Cables leave a robot's hollow lower arm through a window in its back. The window needs a cover that holds them away from the cast edge. The datum is the cover's centre on the arm's flat back, y up the arm, in mm.

- The window is 32 x 58, with its middle at (0, 1). The flat round it reaches at least 32 to each side and 40 up and down.
- Two M4 threads lie at (±24, 9).
- The cables form a bundle of 11.5. A slit rubber grommet for 2 mm sheet holds it: groove 20 across, collars 26.
- The plugs on the cables are 17 across and are already in the wrist motors when the cover goes on.
- The cover must be earthed to the painted arm.
- Cable movement pulls lightly; coolant mist and dust outside.
- 800 a year.

The cables are in place, plugs and all, before the cover arrives, so a closed hole would be useless. I cut a 20 mm hole for the grommet and open it to the upper edge by a 13 mm slot. The bundle of 11.5 slides in sideways. The grommet is then slipped round it and pressed into the hole, and cannot leave by the narrower slot.

The grommet the cables need is made for 2 mm sheet, which settles the thickness. The cover is laser-cut DC01, 60 x 70, so it overlaps the window by 14 at the sides, 5 at the top and 7 at the bottom. The hole lies 15 above the centre, where the grommet's collar clears the window's rim. Above the collar 2 to 3 mm of the slot stays open to the window, a small way in for dust.

The slot's corners are rounded by 1.5 and the piece is tumbled, so no edge cuts a cable. After painting, serrated washers under the two screws bite through to earth it.

CAD program (CadQuery, mm):

```python
"""Arm cover."""

import cadquery as cq

THIN = 2
CLEAR = {3: 3.4, 4: 4.5, 5: 5.5, 6: 6.6, 8: 9, 10: 11, 12: 13.5}

ARM_COVER, ARM_COVER_SCREWS = (60, 70), [(-24, 9), (24, 9)]
GROMMET_AT, GROMMET_HOLE, GROMMET_SLOT = (0, 15), 20, 13

slot = cq.Workplane("XY", origin=(*GROMMET_AT, 0)).box(
    GROMMET_SLOT, ARM_COVER[1] - GROMMET_AT[1], THIN, centered=(True, False, False)
)

part = (
    cq.Workplane("XY")
    .box(*ARM_COVER, THIN, centered=(True, True, False))
    .edges("|Z")
    .fillet(5)
    .faces(">Z")
    .workplane(origin=(0, 0, 0))
    .pushPoints([GROMMET_AT])
    .hole(GROMMET_HOLE)
    .cut(slot)
)

part = (
    part.edges("|Z")
    .edges(
        cq.selectors.BoxSelector(
            (-GROMMET_SLOT / 2 - 0.5, GROMMET_AT[1] + 1, -1),
            (GROMMET_SLOT / 2 + 0.5, ARM_COVER[1] / 2 + 1, THIN + 1),
        )
    )
    .fillet(1.5)
    .faces(">Z")
    .workplane(origin=(0, 0, 0))
    .pushPoints(ARM_COVER_SCREWS)
    .hole(CLEAR[4])
)

result = part
```
